We need a small spring that holds a ball bearing down on a sliding shaft inside a vacuum chamber. Two go into each chamber, 24 a year.

The bearing is 7 mm across and, with its shims, 4 wide. It turns in the middle of a loose pin, 3 across and 14 long, lying crosswise in a bed in a steel frame. The spring mounts on the frame's flat face. The pin stands 0.5 proud of that face and the bearing 2.5. From the pin's centre the flat runs 9 forward and 19 back, and it is 24 wide. Over its middle there is 5.5 of height before a surrounding bore.

Press on the pin, equally on both sides of the bearing, with about 27 N. That is four times what the shaft lifts with at full reach. The spring hardly moves, but stays loaded for years, through bakes at 100 °C.

A flat strip, bent only by the pin that stands 0.5 proud, needs no forming. It is laser cut from 0.6 mm 301 spring strip, which is stainless and strong enough to stay loaded.

The strip is 14 wide and 22 long. Two M2 screws hold it 15 behind the pin, and about 14 of that length bends freely. The force is then 3 x 193 000 x 0.252 x 0.5/14³ = 27 N. Thickness counts by its cube, so the gauge has to be held.

A slot 5 wide, open at the front, lets the bearing stand through with 0.5 on each side. It leaves two fingers, 4.5 wide, that press on both ends of the pin and reach 3.5 past its centre.

The weakest section is at the screw holes, where 9.2 of width remains: 27 x 15/(9.2 x 0.6²/6) = 730 MPa. Hard-rolled 301 yields at around 1000.

CAD program (CadQuery, mm):

```python
"""Leaf spring, drawn flat. y runs back from the front edge of the frame's flat, so the pin's centre is at y = 9; z = 0 lies on the flat."""

import cadquery as cq

CLEAR = {2: 2.4, 3: 3.4, 4: 4.5, 5: 5.5, 6: 6.6, 8: 9}
TWIN_ROLLER_AT = 9
LEAF_W, LEAF_T, LEAF_R = 14, 0.6, 1
LEAF_FROM = 5.5
LEAF_TO = 27.5
LEAF_SLOT_L, LEAF_SLOT_W = 8, 5
LEAF_SCREW_AT, LEAF_SCREW_PITCH = 24, 8


def row(pitch, count):
    return [pitch * (k - (count - 1) / 2) for k in range(count)]


LEAF_SCREWS = [(x, LEAF_SCREW_AT) for x in row(LEAF_SCREW_PITCH, 2)]

slot = (
    cq.Workplane("XY")
    .pushPoints([(0, TWIN_ROLLER_AT)])
    .slot2D(LEAF_SLOT_L + LEAF_SLOT_W, LEAF_SLOT_W, 90)
    .extrude(LEAF_T)
)
screw_holes = (
    cq.Workplane("XY")
    .pushPoints(LEAF_SCREWS)
    .circle(CLEAR[2] / 2)
    .extrude(LEAF_T)
)

leaf = (
    cq.Workplane("XY")
    .center(0, (LEAF_FROM + LEAF_TO) / 2)
    .rect(LEAF_W, LEAF_TO - LEAF_FROM)
    .extrude(LEAF_T)
    .edges("|Z")
    .fillet(LEAF_R)
    .cut(slot)
    .cut(screw_holes)
)

result = leaf
```
